Please design the lengthwise upright plate of our vehicle's chassis; we need 200 a year. Datum: x from mid-length, z from the ground.

- Floor plate top: z 44. Ring frame above, for |x| up to 401: underside z 305. Further out a cover sits at z 272; from x ±614 it slopes down to the ends at 45°.
- Two cross plates, 6 thick, outer faces at x ±401, are notched from below up to z 170.5.
- End skirts: inner faces at x ±633.5. The rear one (+x) takes an M3 screw at z 240.
- A gearmotor, 82 across, passes through at x 0, z 100, and moves 12 up and down.
- A spring bracket, 110 wide, has four M6 screws at x -212 and -128, z 154 and 184. It pushes up with 600 N, 81 out from the plate.
- Scanner brackets: two M5 screws, 20 either side of x -562 or +562, z 206.
- Castor plates, 10 thick, are welded to the outer face near both ends, for |x| from 409 to 590, z 128 to 138. They bring in the castors' load.

Cables must cross. Cabinet and arm press down with up to 2.5 kN.

The plate ties floor, ring frame and cross plates into a box, so it is flat work: 6 mm S235, laser cut, drilled in a jig and welded.

Slots 6.3 wide, open at the top down to z 170, let the cross plates drop in and hold themselves square for welding. The ends stop at 633.3, 0.2 behind the skirts, and so back them against a push. The rear edge takes the M3 thread.

A notch 110 wide, up to z 165, clears the gearmotor by 12 mm at the top of its travel. Five windows let the cables through. None is cut behind the spring bracket: the nearest ends 12 mm from it, so its four M6 threads sit in solid plate.

Scanner threads are drilled at both ends. One drawing then serves both sides of the vehicle, whichever corner has the scanner.

The part in build123d (millimetres):

```python
"""Long web. Drawn flat: x along the vehicle, y up. The cross webs drop into its slots."""

from dataclasses import dataclass
from math import radians, sin, tan
from build123d import *

def grid(dx, dy, x=0, y=0):
    return [(x + a * dx / 2, y + b * dy / 2) for a in (-1, 1) for b in (-1, 1)]


PITCH = {3: 0.5, 4: 0.7, 5: 0.8, 6: 1, 8: 1.25, 10: 1.5}  # ISO 261 coarse
TAP_DRILL = {3: 2.5, 4: 3.3, 5: 4.2, 6: 5, 8: 6.8, 10: 8.5}
LENGTH = 1270
COVER_TOP = 275
CABINET_Z = 315
SKIN_T = 1.5
COVER_T = 3
SCANNER_AT = (-377, -562)
SCANNER_Z = 227
FLOOR_Z = 36
FLOOR_T = 8
WEB_T = 6
TOP_FRAME_T = 10
FLOOR_TOP, WEB_TOP, COVER_SEAT = FLOOR_Z + FLOOR_T, CABINET_Z - TOP_FRAME_T, COVER_TOP - COVER_T
WEB_Y = 401
WEB_LAP_Z = 170
TAIL_TOP = 120
SPRING_Y = -170
SPRING_FITTED = 95
SEAT_T = 8
BRACKET_Z = TAIL_TOP + 2 * SEAT_T + SPRING_FITTED
BRACKET_SCREWS = grid(84, 30, 0, -62)  # along the web, and down from the bracket's shelf
SHELF_SCREWS = [(-20, -21), (20, -21)]
SKIRT_GAP = 0.2
SKIRT_TOP_SCREW_Z = 240


class Bevel(float):
    """As the third value of a corner it is a chamfer; a plain number there is a radius."""


def outline(*corners):
    """A flat face through corners (x, y), (x, y, radius) or (x, y, Bevel)."""
    points, runs = [Vector(*c[:2]) for c in corners], []
    for k, (corner, p) in enumerate(zip(corners, points)):
        back, on = (points[k - 1] - p).normalized(), (points[(k + 1) % len(points)] - p).normalized()
        size = corner[2] if len(corner) > 2 else 0
        if isinstance(size, Bevel):
            runs.append([p + back * size, p + on * size])
        elif size:
            half = radians(back.get_angle(on)) / 2
            runs.append([p + back * (size / tan(half)), p + (back + on).normalized() * (size / sin(half) - size), p + on * (size / tan(half))])
        else:
            runs.append([p])
    edges = []
    for run, after in zip(runs, runs[1:] + runs[:1]):
        if len(run) > 1:
            edges.append(Edge.make_line(*run) if len(run) == 2 else Edge.make_three_point_arc(*run))
        if (after[0] - run[-1]).length > 1e-6:
            edges.append(Edge.make_line(run[-1], after[0]))
    face = Face(Wire(edges))
    return face if face.normal_at().Z > 0 else -face


@dataclass
class Holes:
    """Like holes that start at points and run along a way. A tapped hole's d is its thread's; thread is how deep that goes, and fine its pitch if that isn't the coarse one."""

    points: list
    way: tuple
    d: float
    depth: float
    blind: bool = False
    thread: float = 0
    counterbore: tuple = ()
    countersink: float = 0
    reamed: bool = False
    fine: float = 0


def tapped(points, way, m, depth, blind=False):
    return Holes(points, way, m, depth + 3 * PITCH[m] * blind, blind, thread=depth)


def drill(*groups):
    """Cuts the holes from the part that is being built. A blind hole ends in the drill's point."""
    for h in groups:
        r = h.d / 2
        side = [(r, 0)]
        if h.counterbore:
            side = [(h.counterbore[0] / 2, 0), (h.counterbore[0] / 2, h.counterbore[1]), (r, h.counterbore[1])]
        if h.countersink:
            side = [(h.countersink / 2, 0), (r, h.countersink / 2 - r)]
        if h.thread and h.blind:
            side += [(r, h.thread), (r := TAP_DRILL[h.d] / 2, h.thread)]
        cutter = Solid.revolve(Plane.XZ * outline((0, 0), *side, (r, h.depth), (0, h.depth + h.blind * r * tan(radians(20)))), 360, Axis.Z)
        add([cutter.moved(Location(Plane(p, z_dir=h.way))) for p in h.points], mode=Mode.SUBTRACT)


NX = (-1, 0, 0)
NZ = (0, 0, -1)
SIGNS = (-1, 1)


def web_end(span):
    """The corners of a web's end, which stands close behind the skirt."""
    end = span / 2 - SKIN_T - SKIRT_GAP
    return [(end, FLOOR_TOP), (end, COVER_SEAT - 20), (end - 20, COVER_SEAT)]


def web_end_hole(span):
    return tapped([(web_end(span)[0][0], SKIRT_TOP_SCREW_Z, WEB_T / 2)], NX, 3, 8, blind=True)


def long_web_holes():
    return [tapped([(SPRING_Y + y, BRACKET_Z + z, WEB_T) for y, z in BRACKET_SCREWS], NZ, 6, WEB_T), web_end_hole(LENGTH),
            tapped([(s * SCANNER_AT[1] + y, SCANNER_Z + z, WEB_T) for s in SIGNS for y, z in SHELF_SCREWS], NZ, 5, WEB_T)]


drilled = True

near, far = WEB_Y - WEB_T - 0.15, WEB_Y + 0.15
half = [(55, 165, 40), (55, FLOOR_TOP), *web_end(LENGTH), (far, COVER_SEAT), (far, WEB_LAP_Z), (near, WEB_LAP_Z), (near, WEB_TOP)]
with BuildPart() as web:
    with BuildSketch():
        add(outline(*half, *[(-c[0], *c[1:]) for c in half[::-1]]))
        with Locations((300, 175), (-300, 175), (140, 175)):
            RectangleRounded(126, 160, 10, mode=Mode.SUBTRACT)
        with Locations((470, 205), (-470, 205)):
            RectangleRounded(80, 90, 10, mode=Mode.SUBTRACT)
    extrude(amount=WEB_T)
    drill(*long_web_holes() * drilled)

result = web.part
```
